The joints of a hand-aimed fan must turn smoothly and hold by steady friction. This part is the bearing in each joint. Datum: the end of a screw boss; heights are outward.

- Boss: 6 mm across, for a 3 mm screw with a head of 5.3 × 2 mm. A web 1.4 mm wide crosses it, flush with its end. The space round it is free to 8.7 mm radius and 2.7 mm depth.
- The turning plate starts level with the datum. It has a 9.7 mm hole and is 2.2 mm thick (2.0 mm in one joint, which has two nested washers).
- On the plate lies a steel shim, 10 × 16 × 0.2 mm, then a wave washer, 15.6 × 12.8 mm. The washer is 1.9 mm high when free, has 21 N/mm, and must press with 20 to 26 N.
- The part must not turn on its boss, or let the joint come apart when pulled.
- The boss can't be seen during fitting.
- Three per fan: 600,000 a year.

Friction should depend on the washer, not on the screw. So the screw clamps this bush solidly on the boss, and the bush's height sets the gap. The flange's underside is at 3.2 mm, which leaves the washer 0.8 mm: 1.1 × 21 = 23 N. A tenth of a millimetre of error changes that by only 2 N.

Acetal slides well on the plate's hole and moulds accurately in a two-plate tool. The 9.4 mm body runs with 0.3 mm of play. A step of 12.4 mm centres the washer, and its shoulder meets the shim after 0.3 to 0.5 mm if the joint is pulled.

Below the datum, a skirt 2.4 mm deep fits round the boss. Its slot, 1.6 mm wide, keys on the web and flares to 4 mm at the mouth, so it finds the web blind. A groove across the 16 mm flange shows where the slot lies and takes a blade to turn it. The screw's head sits in a well over 4 mm of solid acetal.

CAD program (OpenSCAD, mm):

```openscad
// Pivot bush. z = 0 seats on the screw boss, and the flange presses the wave washer.
// The skirt's flared slot keys it; a groove on top shows the slot, and turns it.

$fn = 96;

EYE_T = 2.2;
BUSH_D = 9.4;
FLANGE_D = 16;
FLANGE_T = 2.5;
KEY_L = 2.4;
WAVE_BORE = 12.8;
WAVE_H = 0.8;
SHIM_T = 0.2;
END_PLAY = 0.3;
BOSS_D = 6;
CLEAR_D = 3.2;
WELL_D = 6.2;
WEB = 1.4;
SCREW_SEAT = 4;

shoulder = EYE_T + SHIM_T + END_PLAY;
under = EYE_T + SHIM_T + WAVE_H;
top = under + FLANGE_T;
r = BUSH_D / 2;
step = WAVE_BORE / 2 - 0.2;
slot = WEB / 2 + 0.1;
eps = 0.01;

module bush() {
    // A closed outline, of (radius, z)
    rotate_extrude()
        polygon([
            [CLEAR_D / 2, 0], [BOSS_D / 2 + 0.15, 0], [BOSS_D / 2 + 0.2, -KEY_L], [r - 0.4, -KEY_L],
            [r - 0.05, 0.6 - KEY_L], [r, shoulder], [step, shoulder], [step, under],
            [FLANGE_D / 2, under], [FLANGE_D / 2, top], [WELL_D / 2, top], [WELL_D / 2, SCREW_SEAT],
            [CLEAR_D / 2, SCREW_SEAT]
        ]);
}

module key_slot() {
    rotate([90, 0, 90])
        linear_extrude(2 * BUSH_D, center = true)
            polygon([
                [slot, 0], [slot, -1], [slot + 1.2, -KEY_L], [slot + 1.2, -KEY_L - eps],
                [-slot - 1.2, -KEY_L - eps], [-slot - 1.2, -KEY_L], [-slot, -1], [-slot, 0]
            ]);
}

module groove() {
    translate([0, 0, top - 0.8])
        linear_extrude(0.8 + eps)
            square([FLANGE_D - 3, 1.2], center = true);
}

difference() {
    bush();
    key_slot();
    groove();
}
```
